One side pod of a rail camera dolly holds its power supply, and this cover keeps rain out; it comes off at the trackside. Take x from the pod's middle, y outward from the dolly's centre plane and z up from the road. The cover closes on sponge tape, 2 mm thick when squeezed, on two end plates at x = ±141. Their edges rise at y = 213, slope inward at 30° to the level from z = 241, and run level at z = 279 from y = 147. There it enters a deck rebate 309 long that ends at y = 92.5 with R6.5 corners, flush with the deck at z = 283. It fixes to the floor's underside at z = 75, which ends at y = 212. An M8 eye bolt passes square through the slope at x = -110, y = 170. A 50 × 32 vent membrane is glued inside the wall. Yearly need: 20.

Flush with the deck, above 2 mm of tape, there is room for exactly 2 mm of metal. I make the cover from one piece of 5052 sheet, which folds well, so it has no seam of its own. At 20 a year laser and press brake need no tooling.

Three folds follow the end plates: the level top that laps into the deck, the 30° shoulder, the upright wall, and a 36 mm lip turned in under the floor. The sheet is 308 long in the 309 rebate, and its inner corners have R6 to enter the R6.5 ones.

Four M4 screws hold the top and two the lip. Their holes are Ø5, half a millimetre over the usual clearance, to take up the scatter of three folds. The eye bolt gets a Ø9 hole, since its pull goes to a bracket behind. Three Ø5 holes under the membrane let the pod breathe. Powder coat finishes it.

CAD program (build123d, mm):

```python
"""Pod cover."""

import math
from typing import NamedTuple
from build123d import *

UP = (0, 0, 1)
DOWN = (0, 0, -1)
SOUTH = (0, -1, 0)
BOTH = (-1, 1)
CLEAR = {3: 3.4, 4: 4.5, 5: 5.5, 6: 6.6, 8: 9, 10: 11}  # ISO 273 clearance holes
BODY_W = 210
SIDE_T = 12
FLOOR_Z = 75
DECK_Z = 283
SIDE_Y = (BODY_W - SIDE_T) / 2
LAP_Y, LAP_R, LAP_SCREW_X = 93, 6, 42  # each pod cover laps into a rebate in the deck
POD_L, POD_Y, POD_EAVE, POD_SLOPE, COVER_T, COVER_LIP = 308, 217, 243, 30, 2, 36
POD_RIDGE = POD_Y - (DECK_Z - POD_EAVE) / math.tan(math.radians(POD_SLOPE))
POD_END_X = 136
POD_END_T = 10
POD_SCREW_X = POD_END_X + POD_END_T / 2
POD_TOP_SCREW = 124
POD_LIP_SCREW = (84, 204)
POD_VENTS = ((91, 221), (127, 221), (109, 205))
EYE_X, EYE_DOWN = 110, 26  # eye bolt, down the shoulder from the ridge


def level(points, z):
    return [(x, y, z) for x, y in points]


def outline(points):
    """A face through the corners (x, y) or (x, y, radius)."""
    path, ends = [Vector(*p[:2]) for p in points], []
    for k, (p, at) in enumerate(zip(points, path)):
        if len(p) < 3:
            ends.append((at, None, at))
            continue
        a, b = (path[k - 1] - at).normalized(), (path[(k + 1) % len(path)] - at).normalized()
        half = math.acos(a.dot(b)) / 2
        ends.append((at + a * (p[2] / math.tan(half)), at + (a + b).normalized() * (p[2] / math.sin(half) - p[2]), at + b * (p[2] / math.tan(half))))
    return joined(ends)


def joined(ends):
    edges = []
    for (start, middle, end), after in zip(ends, ends[1:] + ends[:1]):
        if middle is not None:
            edges.append(Edge.make_three_point_arc(start, middle, end))
        if (after[0] - end).length > 1e-6:
            edges.append(Edge.make_line(end, after[0]))
    face = Face(Wire(edges))
    return face if face.normal_at().Z > 0 else -face


def half_section(points):
    """The face that is revolved about z, from (radius, z) corners."""
    return Plane.XZ * outline(points)


class Holes(NamedTuple):
    """Like holes that start at the given points and run one way."""

    kind: str
    d: float
    at: list
    way: tuple
    depth: float
    through: bool = True
    pitch: float = 0
    mouth: float = 0  # diameter of a countersink or counterbore
    step: float = 0  # depth of a counterbore

    @property
    def core(self):
        return round(self.d - self.pitch, 2)

    @property
    def drilled_to(self):
        return self.depth if self.through else self.depth + 3 * self.pitch


def drilled(d, at, way, depth, mouth=0):
    return Holes("drill", d, at, way, depth, mouth=mouth)


def drill(table):
    """Cuts a table of holes from the part in hand. Threads stand at their major diameter."""
    for holes in table:
        r, mouth = holes.d / 2, holes.mouth / 2
        top = [(mouth, 0), (mouth, holes.step), (r, holes.step)] if holes.step else [(mouth, 0), (r, mouth - r)] if mouth else [(r, 0)]
        end = [(0, holes.depth)] if holes.through else [(holes.core / 2, holes.depth), (holes.core / 2, holes.drilled_to), (0, holes.drilled_to + 0.3 * holes.core)]
        tool = Solid.revolve(half_section([(0, -1), (top[0][0], -1), *top, (r, holes.depth), *end]), 360, Axis.Z)
        add([Plane(at, z_dir=holes.way) * tool for at in holes.at], mode=Mode.SUBTRACT)


def bent_strip(path, thickness, radius):
    """The section of a bent sheet. The path is its right-hand face; the metal lies to the left of it."""
    ways = [(Vector(*b) - Vector(*a)).normalized() for a, b in zip(path, path[1:])]
    lefts = [Vector(-w.Y, w.X) for w in ways]
    right, left = [path[0]], [tuple(Vector(*path[0]) + lefts[0] * thickness)[:2]]
    for k, at in enumerate(path[1:-1]):
        turns_left = ways[k].cross(ways[k + 1]).Z > 0
        across = (lefts[k] + lefts[k + 1]) * (thickness / (1 + lefts[k].dot(lefts[k + 1])))
        right.append((*at, radius + thickness * turns_left))
        left.append((at[0] + across.X, at[1] + across.Y, radius + thickness * (not turns_left)))
    return outline([*right, path[-1], tuple(Vector(*path[-1]) + lefts[-1] * thickness)[:2], *reversed(left)])


COVER_LOW = FLOOR_Z - COVER_T
COVER_PATH = [(POD_Y - COVER_LIP, COVER_LOW), (POD_Y, COVER_LOW), (POD_Y, POD_EAVE), (POD_RIDGE, DECK_Z), (LAP_Y, DECK_Z)]
SHOULDER_UP = (0, math.sin(math.radians(POD_SLOPE)), math.cos(math.radians(POD_SLOPE)))
EYE_AT = (-EYE_X, POD_RIDGE + EYE_DOWN * SHOULDER_UP[2], DECK_Z - EYE_DOWN * SHOULDER_UP[1])
COVER_TOP_BOLTS = [(a * x, y) for a in BOTH for x, y in ((POD_SCREW_X, POD_TOP_SCREW), (LAP_SCREW_X, SIDE_Y))]
COVER_LIP_BOLTS = [(a * POD_LIP_SCREW[0], POD_LIP_SCREW[1]) for a in BOTH]
COVER_FIXINGS = [drilled(CLEAR[4] + 0.5, level(COVER_TOP_BOLTS, DECK_Z), DOWN, COVER_T), drilled(CLEAR[4] + 0.5, level(COVER_LIP_BOLTS, COVER_LOW), UP, COVER_T),
                 drilled(CLEAR[8], [EYE_AT], tuple(-v for v in SHOULDER_UP), COVER_T)]
POD_COVER_HOLES = [*COVER_FIXINGS, drilled(5, [(-x, POD_Y, z) for x, z in POD_VENTS], SOUTH, COVER_T)]
holes = POD_COVER_HOLES

with BuildPart() as part:
    extrude(Plane.YZ * bent_strip(COVER_PATH, COVER_T, COVER_T), POD_L / 2, both=True)
    fillet(part.edges().filter_by(Axis.Z).group_by(Axis.Y)[0], LAP_R)
    drill(holes)

result = part.part
```
